Needed: 10 rings a year, each carrying the mouth of a rubber tail skin on a robot fish and keeping casting resin out of the moving tail. Datum: long axis crossing stalk axis; x to the nose, y left, z up, mm.

- Skin's inside: a full oval 8.2 wide; z −5.5 to 5.1 at x −6.6, z −5.2 to 4.9 at x −9.5. Allow 0.05 for adhesive. A lip at the skin's mouth hooks 0.2 to 0.3 over the ring's front edge.
- Circuit board, 1.2 thick on y 0, z −4.4 to 4.2, passes through; its shoulders stop the ring at x −6.6.
- Motor case passes through: y −3.3 to 3.25, z −2.4 to 3.0.
- A 0.06 ground wire passes at y 0.7, z −3.95.
- Tail lever: its two arms enter from below at y ±1.6 to ±2.15, reaching x −9.2, then swing as far as x −8.7 at z −3.4 to −2.4.
- Resin covers the skin to x −8. Behind that, a mould presses on it and needs at least 1 mm of backing.

Oval outside, motor-shaped inside, and only ten a year: I print it in resin, standing on its flat front face.

The outside follows the skin with 0.05 mm left for adhesive. The ring is 2.9 mm long and ends at x −9.5 with a 0.3 mm chamfer for pulling the skin on. That leaves 1.2 mm of full section behind the resin's edge to back the mould.

The front 1 mm is a web that fits closely round case and board, with 0.1 to 0.3 mm for glue, and has a half-round notch, 0.3 mm across, for the wire. Beside the case about 0.5 mm of wall remains.

Behind the web, a room 4.7 mm wide and 3 mm high lets the lever's arms swing. Two notches in the rear edge let them come up from below. They are only 0.4 mm deep, so the mould still has 1.1 mm of backing there.

The part in build123d (millimetres):

```python
"""Ring. Carries the sleeve's mouth and seats the gearmotor; its web keeps the resin from the lever."""

import math
from functools import cache
from build123d import *

GLUE_GAP = 0.1
MOUTH_X = -6
JOINT_X = -6.6
SLEEVE_WALL = 0.5
SLEEVE_BOND = 0.05
WAIST_X = -20.4
SLEEVE_ROWS = [(MOUTH_X, 4.6, -6.1, 5.6, 3.2), (-9, 4.6, -5.75, 5.45, 3.2), (-12, 4.65, -5.15, 5.0, 3.4), (-14.5, 4.7, -4.65, 4.55, 3.6), (-16.5, 4.25, -4.2, 4.25, 3.2),
               (-18.5, 3.15, -3.6, 3.95, 2.6), (WAIST_X, 2.15, -3.15, 3.8, 2.3), (-22.3, 1.65, -3.4, 4.2, 2.4), (-24.3, 1.05, -4.5, 5.0, 2.8),
               (-26.2, 0.55, -5.6, 6.0, 3)]
SLEEVE_POCKET_ROWS = [(-22.2, 1.15, -2.3, 3.0, 2.4), (-23.3, 0.8, -1.3, 2.0, 2.2)]  # the pocket behind the waist
RIGID = 1.2
FACE_Y = RIGID / 2
ARM_TOP = 4.2
STUB_UNDER = -4.4
PIVOT_X, MOTOR_Z = -11.2, -2.2
STOP = 25
MOTOR_TOP = 5.2
MOTOR_FOOT = 0.2
MOTOR_EDGE = 0.6
RING_LENGTH, RING_WEB, RING_LEAD_IN = 2.9, 1, 0.3
RING_WINDOW_Y = (-3.4, 3.35)  # the gearmotor's sides, with a glue line
HORN_ROOM_Z, HORN_ROOM_SIZE, HORN_ROOM_CORNER = -4.2, (4.7, 3), 0.6  # behind the web
WIRE_WAY = 0.3
WIRE_Z = -3.95
HORN_REACH = 2
HORN_Y = (FACE_Y + HORN_REACH * math.sin(math.radians(STOP))) / math.cos(math.radians(STOP))
ACROSS = (-10, 10)


def section(x, half, belly, back, fullness):
    """The oval across the fish at x."""
    mid, high = (back + belly) / 2, (back - belly) / 2
    edges = []
    for way in (1, -1):
        turns = [(math.cos(k * math.pi / 12), math.sin(k * math.pi / 12)) for k in range(13)]
        swell = [(abs(c) ** fullness + abs(s) ** fullness) ** (-1 / fullness) for c, s in turns]
        points = [Vector(x, way * half * c * r, mid + way * high * s * r) for (c, s), r in zip(turns, swell)]
        ends = [Vector(0, 0, k * way * high * math.pi / 12) for k in (1, -1)]
        edges.append(Edge.make_spline(points, ends, parameters=list(range(13)), scale=False))
    return Face(Wire(edges))


def sections(rows, count):
    """Ovals at even steps, on curves that pass through the rows and never overshoot them."""
    steps = [math.hypot(b[0] - a[0], max(abs(v - u) for u, v in zip(a[1:4], b[1:4]))) for a, b in zip(rows, rows[1:])]
    rates = [[(v - u) / h for u, v in zip(a, b)] for a, b, h in zip(rows, rows[1:], steps)]
    slopes = [rates[0], *([2 * p * q / (p + q) if p * q > 0 else 0 for p, q in zip(a, b)] for a, b in zip(rates, rates[1:])), rates[-1]]
    ovals = []
    for i in range(count):
        s, k = i * sum(steps) / (count - 1), 0
        while k < len(steps) - 1 and s > steps[k]:
            s, k = s - steps[k], k + 1
        t, h = s / steps[k], steps[k]
        ovals.append(section(*((1 + 2 * t) * (1 - t) ** 2 * a + t * (1 - t) ** 2 * h * p + t * t * (3 - 2 * t) * b + t * t * (t - 1) * h * q
                               for a, b, p, q in zip(rows[k], rows[k + 1], slopes[k], slopes[k + 1]))))
    return ovals


def between(x, y, z):
    """A box from its limits along each axis."""
    x, y, z = sorted(x), sorted(y), sorted(z)
    return Solid.make_box(x[1] - x[0], y[1] - y[0], z[1] - z[0], Plane((x[0], y[0], z[0])))


@cache
def sleeve_room(play=0.0):
    """The sleeve's inside behind its lip, less a play all round."""
    rows = []
    for k, (x, half, belly, back, fullness) in enumerate(row for row in SLEEVE_ROWS if row[0] >= WAIST_X):
        a, b = SLEEVE_ROWS[max(k - 1, 0)], SLEEVE_ROWS[k + 1]
        side, under, over = (SLEEVE_WALL * math.hypot(1, (b[i] - a[i]) / (b[0] - a[0])) for i in (1, 2, 3))
        rows.append((x, half - side, belly + under, back - over, fullness))
    with BuildPart() as room:
        loft(sections([(x, half - play, belly + play, back - play, fullness) for x, half, belly, back, fullness in [*rows, *SLEEVE_POCKET_ROWS]], 24))
        split(bisect_by=Plane.YZ.offset(JOINT_X + SLEEVE_BOND - play), keep=Keep.BOTTOM)
    return room.part


def ring_window():
    """The opening in the ring's front, for the gearmotor, the board and the ground wire."""
    with BuildSketch(Plane.YZ.offset(JOINT_X)) as window:
        with Locations((RING_WINDOW_Y[0], MOTOR_Z - MOTOR_FOOT - GLUE_GAP)):
            RectangleRounded(RING_WINDOW_Y[1] - RING_WINDOW_Y[0], MOTOR_FOOT + MOTOR_TOP + 2 * GLUE_GAP, MOTOR_EDGE + GLUE_GAP, align=Align.MIN)
        with Locations((0, (ARM_TOP + STUB_UNDER) / 2)):
            Rectangle(RIGID + 2 * GLUE_GAP, ARM_TOP - STUB_UNDER + 2 * GLUE_GAP)
        with Locations((FACE_Y + GLUE_GAP, WIRE_Z)):
            Circle(WIRE_WAY / 2)
    return window.sketch


rear, window = JOINT_X - RING_LENGTH, ring_window()
with BuildPart() as ring:
    add(sleeve_room(SLEEVE_BOND))
    split(bisect_by=Plane.YZ.offset(rear), keep=Keep.TOP)
    chamfer(ring.faces().sort_by(Axis.X)[0].edges(), RING_LEAD_IN)
    extrude(window, -RING_LENGTH, mode=Mode.SUBTRACT)
    with BuildSketch(Plane.YZ.offset(JOINT_X - RING_WEB)):
        with Locations((0, HORN_ROOM_Z)):
            RectangleRounded(*HORN_ROOM_SIZE, HORN_ROOM_CORNER, align=(Align.CENTER, Align.MIN))
    extrude(amount=-RING_LENGTH, mode=Mode.SUBTRACT)
    # Two notches let the horns come up from below
    for side in (1, -1):
        add(between((rear, PIVOT_X + HORN_REACH + GLUE_GAP), (side * (HORN_Y - GLUE_GAP), side * HORN_ROOM_SIZE[0] / 2), (ACROSS[0], MOTOR_Z)), mode=Mode.SUBTRACT)

result = ring.part
```
